- Holds a position sensor under the end of a vertical spindle, inside a closed pedestal.
- Datum: the spindle's axis.
- Sensor: a 25 mm round potentiometer with an M10 × 0.75 mounting neck 8 mm long and a 5 mm high nut. Its own shaft is fixed in the spindle, so only its body needs holding.
- Support: two hexagon pillars, 7 mm across flats with M4 threads, 49 mm either side of the axis. Their ends are level.
- Load: the sensor's weight and its slight drag. What matters is that the body doesn't turn.
- Serviced by hand through a hatch. Dry, clean air. Five a year.

The body must not turn, and two pillars 98 apart give a good lever against that. A flat strip across them is enough: 112 long and 22 wide, with 5 mm corner radii.

The middle hole is 10.2 for the sensor's neck. At 2 mm the strip leaves 6 of the neck's 8 mm, enough for the 5 mm nut. The end holes are 4.5 for M4 screws. Their play allows about 0.3° of turn before the screws are tight, which is taken out when the axis is zeroed.

Aluminium 5052 sheet needs no paint in dry air, so the strip is finished once it is cut and tumbled.

CAD program (CadQuery, mm):

```python
"""Swing pot bracket."""

import cadquery as cq

STRIP_T = 2
SWING_PILLARS = (-49, 49)

screws = [(x, 0) for x in SWING_PILLARS]
screw_hole = 4.5
width = 22

xs = [0] + [x for x, y in screws]
x0, x1 = min(min(xs) - 7, -11), max(max(xs) + 7, 11)

result = (
    cq.Workplane("XY")
    .center((x0 + x1) / 2, 0)
    .rect(x1 - x0, width)
    .extrude(STRIP_T)
    .edges("|Z")
    .fillet(5)
    .cut(cq.Workplane("XY").circle(10.2 / 2).extrude(STRIP_T))
    .cut(cq.Workplane("XY").pushPoints(screws).circle(screw_hole / 2).extrude(STRIP_T))
)
```
